- Carries two status lights from the board to the bracket, over a network port.
- Datum: x back from the bracket's face, y from the port's axis, z from the board.
- LEDs at x 61.65, y 2.125 and 6.375. Bracket holes of 2.2 at y 2.8 and 7, z 11.
- Between them lies a moving heat sink, x 11 to 53.8, with pins up to z 14.3. Lengthwise grooves 1.9 wide at y ±2.125 and ±6.375 stay free above z 11.8. Crossings are free at x 51 to 53, and at x 45.4 to 53.8 for y 2.75 to 5.75 on either side.
- The sink's clip has a front bar, x 8.2 to 10.85, z 11.25 to 11.55.
- Board 1.57 thick, holes of 1.2 at x 57.9, y ±4.25, and 3.3 at x 57.7, y 0; at most 2.67 behind it.
- A cooler begins at x 64. Top limit z 14.47.
- 20,000 a year; fitted by hand from above.

The light has to climb, turn and run forward, so I mould bars of clear polycarbonate, 1.5 mm square, with their undersides at z 12.0. Their feet stand 1.2 mm over the board and taper by 0.6 degrees for draft. The elbows have an inside radius of 2 mm. At the front, two bars slope down to 1.9 mm round lenses flush with the bracket.

Two more bars run in the other grooves and end short of the bracket. Thin ties in the free crossings join all four into a frame.

At the rear, two posts with 1.1 mm pegs locate the frame in the board. Between them a barbed leg snaps through the 3.3 mm hole. It bends about 0.57 mm over 14 mm, a strain of 1.5 x 1.9 x 0.57 / 14² = 0.8 %, which polycarbonate takes easily. At the front, two feet stand on the clip's bar and a claw hooks 0.45 mm under it.

The model, in FreeCAD:

```python
"""Light pipe."""

import FreeCAD as App
import Part
from FreeCAD import Vector
from math import radians, sqrt, tan

BOARD_T = 1.57
BORE_H = 8.8
CAGE_T = 0.25
CAGE_LIFT = 0.25
FLOOR_Z = CAGE_LIFT + CAGE_T / 2
ROOF_Z = FLOOR_Z + BORE_H + CAGE_T
CAGE_TOP = ROOF_Z + CAGE_T / 2
RIDER_X = 32.4
RIDER_BASE = CAGE_TOP + 1
RIDER_LIFT = 0.7
CLIP_T = 0.3
CLIP_L = 48.4
CLIP_Z = RIDER_BASE + RIDER_LIFT + CLIP_T / 2
PIPES, PIPE_PITCH, PIPE, PIPE_Z = 4, 4.25, 1.5, 12.75
PIPE_YS = [(k - (PIPES - 1) / 2) * PIPE_PITCH for k in range(PIPES)]
PIPE_X0, ELBOW_X, ELBOW_R, FOOT_Z = RIDER_X - CLIP_L / 2, 58.9, 2.75, 1.2
LED_X = ELBOW_X + ELBOW_R
LENS_YS, LENS_Z, LENS_D, LENS_L, NOSE, STUB_X, STUB_Y = [2.8, 7], 11, 1.9, 2.2, 1.3, 5.8, -0.3
TIE_W, TIE_T, RUNGS = 2, 1, [(48, -PIPE_PITCH), (52, 0), (48, PIPE_PITCH)]
PEG_X, POST_D, PEG_HOLE, PEG_L = ELBOW_X - TIE_W / 2, 1.9, 1.2, 2.8
SNAP_T = 1.9
SNAP_W = 1.8
SNAP_BARB = 0.6
SNAP_L = 1.6
SNAP_Z = -BOARD_T - 0.15
SNAP_X = ELBOW_X + 0.15
CLAW_X, CLAW_T, CLAW_W, CLAW_BARB, CLAW_L, CLAW_Z = PIPE_X0 - 0.1, 1, 1.4, 0.55, 1, CLIP_Z - CLIP_T / 2 - 0.1  # a claw under the clip's front bar
DRAFT = 0.6


def both(points):
    return [(x, side * y) for x, y in points for side in (-1, 1)]


def bar(x, y, length, width):
    """A bar of the ties' thickness, centred on the pipes' height."""
    return Part.makeBox(length, width, TIE_T, Vector(x - length / 2, y - width / 2, PIPE_Z - TIE_T / 2))


def rect_xy(x, y, z, length, width):
    """A level rectangle about its centre."""
    corners = [(-1, -1), (1, -1), (1, 1), (-1, 1), (-1, -1)]
    return Part.makePolygon([Vector(x + i * length / 2, y + j * width / 2, z) for i, j in corners])


def square_yz(x, y, z, side):
    """An upright square across the pipes, about its centre."""
    corners = [(-1, -1), (1, -1), (1, 1), (-1, 1), (-1, -1)]
    return Part.makePolygon([Vector(x, y + i * side / 2, z + j * side / 2) for i, j in corners])


def hook(points, x0, z0, width):
    """A side profile, extruded evenly about y = 0."""
    outline = [Vector(x0 + x, -width / 2, z0 + z) for x, z in points]
    return Part.Face(Part.makePolygon(outline + outline[:1])).extrude(Vector(0, width, 0))


PEGS = both([(PEG_X, PIPE_PITCH)])

elbow_z, slope = PIPE_Z - ELBOW_R, tan(radians(DRAFT))

# ties, rungs and the claw's seat
pipe = bar(PEG_X, 0, TIE_W, (PIPES - 1) * PIPE_PITCH)
parts = [bar(PIPE_X0 + TIE_W / 2, 0, TIE_W, (PIPES - 1) * PIPE_PITCH)]
parts += [bar(x, y, TIE_T, PIPE_PITCH) for x, y in RUNGS]
parts.append(bar(CLAW_X, 0, 2 * CLAW_T, PIPE_PITCH))

# pipes with their elbows and drafted feet
r_out, r_in = ELBOW_R + PIPE / 2, ELBOW_R - PIPE / 2
foot = PIPE - 2 * slope * (elbow_z - FOOT_Z)
for y in PIPE_YS:
    side = y - PIPE / 2
    top_start = Vector(PIPE_X0, side, PIPE_Z + PIPE / 2)
    top_end = Vector(ELBOW_X, side, PIPE_Z + PIPE / 2)
    out_mid = Vector(ELBOW_X + r_out / sqrt(2), side, elbow_z + r_out / sqrt(2))
    out_end = Vector(ELBOW_X + r_out, side, elbow_z)
    in_end = Vector(ELBOW_X + r_in, side, elbow_z)
    in_mid = Vector(ELBOW_X + r_in / sqrt(2), side, elbow_z + r_in / sqrt(2))
    low_end = Vector(ELBOW_X, side, PIPE_Z - PIPE / 2)
    low_start = Vector(PIPE_X0, side, PIPE_Z - PIPE / 2)
    outline = Part.Wire([
        Part.LineSegment(top_start, top_end).toShape(),
        Part.Arc(top_end, out_mid, out_end).toShape(),
        Part.LineSegment(out_end, in_end).toShape(),
        Part.Arc(in_end, in_mid, low_end).toShape(),
        Part.LineSegment(low_end, low_start).toShape(),
        Part.LineSegment(low_start, top_start).toShape(),
    ])
    arm = Part.Face(outline).extrude(Vector(0, PIPE, 0))
    leg = Part.makeLoft([rect_xy(LED_X, y, elbow_z, PIPE, PIPE), rect_xy(LED_X, y, FOOT_Z, foot, foot)], True)
    parts += [arm, leg]

noses = [(y, (LENS_L, to, LENS_Z)) for y, to in zip(PIPE_YS[2:], LENS_YS)] + [(PIPE_YS[1], (STUB_X, STUB_Y, PIPE_Z))]
for y, tip in noses:
    nose = Part.makeLoft([square_yz(PIPE_X0, y, PIPE_Z, PIPE), square_yz(*tip, NOSE)], True)
    parts.append(nose)

lens_chamfer = 0.3
for y in LENS_YS:
    rim = Part.makeCone(LENS_D / 2 - lens_chamfer, LENS_D / 2, lens_chamfer, Vector(0, y, LENS_Z), Vector(1, 0, 0))
    lens = Part.makeCylinder(LENS_D / 2, LENS_L - lens_chamfer, Vector(lens_chamfer, y, LENS_Z), Vector(1, 0, 0))
    parts += [rim, lens]

for part in parts:
    pipe = pipe.fuse(part)

# a window in the claw's seat, above the barb
window = bar(CLAW_X + CLAW_T / 2, 0, CLAW_T, CLAW_W + 0.2)
claw = hook([
    (-CLAW_T, PIPE_Z - CLAW_Z), (-CLAW_T, -CLAW_L), (0, -CLAW_L), (CLAW_BARB, -0.2),
    (CLAW_BARB, 0), (0, 0), (0, PIPE_Z - CLAW_Z),
], CLAW_X, CLAW_Z, CLAW_W)
pipe = pipe.cut(window).fuse(claw)

# feet on the clip's front bar
clip_top = CLIP_Z + CLIP_T / 2
for _, y in PEGS:
    pipe = pipe.fuse(Part.makeCylinder(TIE_W / 2 - 0.2, PIPE_Z - clip_top, Vector(PIPE_X0 + TIE_W / 2, y, clip_top)))

# drafted posts with pegs
for x, y in PEGS:
    post = Part.makeCone(POST_D / 2 - slope * PIPE_Z, POST_D / 2, PIPE_Z, Vector(x, y, 0))
    peg = Part.makeCylinder(PEG_HOLE / 2 - 0.05, PEG_L, Vector(x, y, -PEG_L))
    pipe = pipe.fuse(post).fuse(peg)

# snap
snap_leg = Part.makeLoft([
    rect_xy(ELBOW_X - (SNAP_T + 0.1) / 2, 0, PIPE_Z, SNAP_T + 0.1, SNAP_W + 0.3),
    rect_xy(SNAP_X - SNAP_T / 2, 0, SNAP_Z, SNAP_T, SNAP_W),
], True)
snap_barb = hook(
    [(-SNAP_T, 0), (-SNAP_T, -SNAP_L), (-0.3, -SNAP_L), (SNAP_BARB, -0.2), (SNAP_BARB, 0)],
    SNAP_X, SNAP_Z, SNAP_W,
)
pipe = pipe.fuse(snap_leg).fuse(snap_barb)

result = pipe.removeSplitter()
Part.show(result)
```
